- Ends the stroke of a robot's lifting shaft; one sits near each end.
- Shaft: 25 mm, ground, with a groove for a DIN 7993 ring of 2 mm wire. The sprung ring stands out to 27 mm, its wire centred 1.5 mm inside the collar's outer face.
- Urethane buffers, 36 and 40 mm across, strike the inner face. At the end of the working stroke the lower one waits 14 mm from the outer face, and some free travel must remain.
- The lower collar enters a 47 mm hole.
- Force: 1000 N, pushing the collar toward its ring.
- The user may move it inward to shorten the stroke, with one hand key.
- It hangs over goods being packed and is wiped down often.
- 3,000 a year.

Two demands pull apart: the collar must be movable, yet must not slip under 1000 N. So it clamps by friction wherever the user sets it, and in its end position it also leans on the ring.

A recess 27.2 mm wide and 2.5 mm deep closes round that ring with 0.1 mm to spare. The wire cannot spread and climb out of its groove while the collar covers it.

A length of 10 mm leaves 4 mm of free travel before the buffer. The 40 mm diameter gives both buffers almost a full face. One M4 screw draws a 1.5 mm slit shut. It sits 16 mm from the axis, close to the bore, in a notch open to the side. Its head reaches a circle of about 45 mm, which still passes the 47 mm hole.

I turn it from 303 stainless steel, then drill, tap and slit it. Over goods a bare steel that does not rust is better than a coating that can chip.

The model, in build123d:

```python
"""Stop collar. Slit on one side, and drawn shut by a screw across the slit. Loosened, it slides inward from its ring to shorten the stroke.
z = 0 lies on the inner face, which meets the buffer; the outer face, with the ring's recess, is on top."""

from build123d import *

METRIC = {3: (0.5, 2.5, 3.4, 5.5, 2.5), 4: (0.7, 3.3, 4.5, 7, 3), 5: (0.8, 4.2, 5.5, 8.5, 4), 6: (1, 5, 6.6, 10, 5), 8: (1.25, 6.8, 9, 13, 6),
          10: (1.5, 8.5, 11, 16, 8), 12: (1.75, 10.2, 13.5, 18, 10)}
LEAD_IN = 0.5  # chamfer on the outer edges and on the bore's inner end
SHAFT = 25
COLLAR = 40
COLLAR_THICK = 10
COLLAR_BORE, COLLAR_SLIT, COLLAR_SCREW, COLLAR_SCREW_X, COLLAR_SEAT, COLLAR_NOTCH = SHAFT + 0.02, 1.5, 4, 16, 7, 7.5
COLLAR_RECESS = (27.2, 2.5)


def half_section(*points):
    """A profile of (radius, z), to be revolved about z."""
    return Face(Wire.make_polygon([(r, 0, z) for r, z in points]))


def block(x0, x1, y0, y1, z0, z1, mode=Mode.ADD):
    with Locations(((x0 + x1) / 2, (y0 + y1) / 2, (z0 + z1) / 2)):
        Box(x1 - x0, y1 - y0, z1 - z0, mode=mode)


def places(plane, spots):
    """Locations on a plane. The spots keep their signs when the plane is turned over."""
    return [plane.location * Pos(u * sum(plane.x_dir), v * sum(plane.y_dir)) for u, v in spots]


def sink(plane, spots, *profile):
    """Holes of that profile (radius, depth) into the face on the plane."""
    cutter = Solid.revolve(half_section((0, 0), *[(r, -depth) for r, depth in profile], *([(0, -profile[-1][1])] if profile[-1][0] else [])), 360, Axis.Z)
    add([place * cutter for place in places(plane, spots)], mode=Mode.SUBTRACT)


r, inside, c, recess, floor = COLLAR / 2, COLLAR_BORE / 2, LEAD_IN, COLLAR_RECESS[0] / 2, COLLAR_THICK - COLLAR_RECESS[1]
clear = METRIC[COLLAR_SCREW][2] / 2
across = Plane((COLLAR_SCREW_X, COLLAR_SEAT, COLLAR_THICK / 2), x_dir=(1, 0, 0), z_dir=(0, 1, 0))
with BuildPart() as collar:
    revolve(half_section((inside + c, 0), (r - c, 0), (r, c), (r, COLLAR_THICK - c), (r - c, COLLAR_THICK), (recess, COLLAR_THICK), (recess, floor), (inside, floor), (inside, c)), Axis.Z)
    block(0, r, -COLLAR_SLIT / 2, COLLAR_SLIT / 2, 0, COLLAR_THICK, Mode.SUBTRACT)
    with BuildSketch(across):  # seat of the screw's head, open to the outside
        with Locations((5, 0)):
            SlotCenterToCenter(10, COLLAR_NOTCH)
    extrude(amount=r, mode=Mode.SUBTRACT)
    sink(across, [(0, 0)], (clear, 0), (clear, COLLAR_SEAT), (COLLAR_SCREW / 2, COLLAR_SEAT), (COLLAR_SCREW / 2, COLLAR))

result = collar.part
```
